Across the deck of a firefighting robot, a hatch and the fixed deck meet with a 1 mm gap, and this part seals the gap against hose spray (IP65) from below, lying on a flat strap 48 mm wide and 299 mm long. Six screws pass through it, 13 mm to each side of the gap, on the middle plane and 80 mm to either side of it; each has a steel stop, 10 mm across and 2 mm high, that sets the distance between strap and sheet. Between the screws the sheet may bow up by 0.25 mm, the gaskets along the hull's sides begin 148 mm from the middle plane, the hatch is opened for service, and 40 are needed a year.

The seal must follow a thin sheet that bows, so it has to be soft and have travel in hand. I use closed-cell EPDM foam, 3 mm thick. The stops squeeze it to 2 mm, or 33%. Where the sheet bows by 0.25 mm it is still squeezed by 25%. Closed cells don't soak up water, and the stops keep a fitter from crushing the foam.

The strip covers the strap's full 48 mm, so foam lies on both sides of the gap and round every screw. It is 296 mm long, which makes its ends meet the side gaskets at 148 mm and leaves no open corner.

The six holes are 10.4 mm, to drop over the 10 mm stops. The laser cuts outline and holes in one pass from sheet, without a cutting die.

CAD program (CadQuery, mm):

```python
"""Seam gasket."""

import cadquery as cq

HULL_Y, HULL_T = 165, 2.5
WALL_Y = HULL_Y - HULL_T
FOAM_T = 3  # self-adhesive closed-cell gaskets, squeezed down to their stops, which are 2 mm high
RAIL_T = 12
RAIL_Y = WALL_Y - RAIL_T / 2
SEAM_SCREWS = [(x, y) for x in (-13, 13) for y in (-80, 0, 80)]
BUTT_STRAP = (48, 6)
STOP_HOLE = 10.4

CROSS_GASKET_L = 2 * (2 * RAIL_Y - HULL_Y)

result = (
    cq.Workplane("XY")
    .rect(BUTT_STRAP[0], CROSS_GASKET_L)
    .pushPoints(SEAM_SCREWS)
    .circle(STOP_HOLE / 2)
    .extrude(FOAM_T)
)
```
